One 20 mm lock pin keeps the swinging head of our glass lifter in place. Design the housing that guides it. Heights are from the top of the 8 mm steel fork plate on which it stands.

The pin is 19.9 mm in diameter, with 1 mm chamfers. It slides through the plate and up into your part. Locked, its top is at 22 mm; it must rise 10 mm and then stop. A coil spring, 11 mm outside, sits in the pin and pushes down from a seat at 32 mm. An 8 mm rod runs up from the pin to a 14 mm high knob, which rests on your part when locked. A fixed beam crosses at 64.5 mm, and the raised knob must clear it.

The pin's tip takes 25.6 kN sideways, below the plate. Rain and grit; 100 a year.

The side load tries to rock the pin in its guide, so the guide must be long, stiff and in line with the hole below. I make the housing a plain 30 mm round of S355, which welds well to the fork and leaves a 5 mm wall round the pin.

The bore is drilled short, then bored flat to 32 mm deep and 0.25 mm under size, since the 6 mm point of an ordinary drill would break through the roof. After welding it is reamed to 20 mm together with the fork plate. This takes off only 0.125 mm a side and trues no more weld distortion than that, so the housing is tacked in line with the plate's hole and welded in short runs on opposite sides. The reamer stops 0.5 mm short of the floor, and the pin's chamfer clears what remains.

The floor at 32 mm seats the spring and ends the lift. Above it, 3 mm of roof has an 8.5 mm hole for the rod. The total height is 35 mm, so the raised knob tops out at 59 mm and clears the beam by 5.5 mm.

It is turned and drilled from bar, then zinc plated with the fork.

The model, in build123d:

```python
"""Swing plunger."""

import math
from collections import namedtuple
from build123d import *

Drilled = namedtuple("Drilled", "at way d depth kind blind", defaults=["plain", False])
Turned = namedtuple("Turned", "start outside inside edge", defaults=[(), 0.5])
Z = Vector(0, 0, 1)
PITCH = {2.5: 0.45, 5: 0.8, 6: 1, 8: 1.25, 10: 1.5, 12: 1.75, 16: 2}
CLEAR = {5: 5.5, 6: 6.6, 8: 9, 10: 11, 12: 13, 16: 16.5}
PLUNGER_PIN_D = 20
INDEX_ROD_D = 8
SWING_PIN_TOP = 22
SWING_PIN_LIFT = 10
SWING_ROOF = SWING_PIN_TOP + SWING_PIN_LIFT  # seats the spring and ends the lift
SWING_PLUNGER_H = SWING_ROOF + 3
SWING_REAMED = SWING_ROOF - 0.5
SWING_PLUNGER = Turned(0, [(30, SWING_PLUNGER_H)])
SWING_PLUNGER_HOLES = [Drilled((0, 0, 0), Z, INDEX_ROD_D + 0.5, SWING_PLUNGER_H + 1), Drilled((0, 0, 0), Z, PLUNGER_PIN_D - 0.25, SWING_ROOF, "flat", True)]


def outline(corners, plane=Plane.XY):
    """A sketch through (x, y) corners; a third number rounds that corner."""
    points = [corner[:2] for corner in corners]
    if sum(a[0] * b[1] - b[0] * a[1] for a, b in zip(points, points[1:] + points[:1])) < 0:
        points.reverse()
    with BuildSketch(plane) as sketch:
        Polygon(*points, align=None)
        for x, y, r in (corner for corner in corners if len(corner) == 3):
            fillet(sketch.vertices().sort_by_distance((x, y, 0))[0], r)
    return sketch.sketch


def contour(piece, inside=False):
    """The (r, z) points of a turned piece's outside or bore, with a chamfer on each edge that stands out."""
    steps, sign = (piece.inside, -1) if inside else (piece.outside, 1)
    points, z = [], piece.start
    for k, (d, end) in enumerate(steps):
        floor = inside and end < piece.outside[-1][1] and k == len(steps) - 1
        before = piece.edge if k == 0 else min(piece.edge, sign * (d - steps[k - 1][0]) / 2)
        after = 0 if floor else piece.edge if k == len(steps) - 1 else min(piece.edge, sign * (d - steps[k + 1][0]) / 2)
        points += [(d / 2 - sign * before, z), (d / 2, z + before)] if before > 0.1 else [(d / 2, z)]
        points += [(d / 2, end - after), (d / 2 - sign * after, end)] if after > 0.1 else [(d / 2, end)]
        z = end
    return [point for point, last in zip(points, [(0, 0)] + points) if math.dist(point, last) > 1e-6]


def half_section(piece):
    """The sketch that a turned piece is revolved from."""
    top, bore = piece.outside[-1][1], contour(piece, inside=True)
    if not bore:
        bore = [(0, piece.start), (0, top)]
    elif bore[-1][1] < top:
        bore += [(0, bore[-1][1]), (0, top)]
    return outline(contour(piece) + bore[::-1], Plane.XZ)


def drill_depth(hole):
    """How deep the drill's full diameter goes: two pitches under a blind thread."""
    return hole.depth + 2 * PITCH[hole.d] if hole.kind == "tapped" and hole.blind else hole.depth


def drill(holes):
    """Cuts drilled, tapped, reamed and countersunk holes in the piece that is being built."""
    up = (Align.CENTER, Align.CENTER, Align.MIN)
    for hole in holes:
        d = CLEAR[hole.d] if hole.kind == "sunk" else hole.d
        core = d - PITCH[d] if hole.kind == "tapped" and hole.blind else d
        with Locations(Plane(hole.at, z_dir=hole.way)):
            Cylinder(d / 2, hole.depth, align=up, mode=Mode.SUBTRACT)
            if hole.kind == "sunk":
                Cone(1.12 * hole.d, 0, 1.12 * hole.d, align=up, mode=Mode.SUBTRACT)
            if hole.blind and hole.kind != "flat":
                Cylinder(core / 2, drill_depth(hole), align=up, mode=Mode.SUBTRACT)
                with Locations((0, 0, drill_depth(hole))):
                    Cone(core / 2, 0, 0.3 * core, align=up, mode=Mode.SUBTRACT)


def disc(d, start, end, at=(0, 0), mode=Mode.ADD):
    with Locations((*at, (start + end) / 2)):
        Cylinder(d / 2, abs(end - start), mode=mode)


with BuildPart() as body:
    revolve(half_section(SWING_PLUNGER), Axis.Z)
    drill(SWING_PLUNGER_HOLES)
    disc(PLUNGER_PIN_D, 0, SWING_REAMED, mode=Mode.SUBTRACT)

result = body.part
```
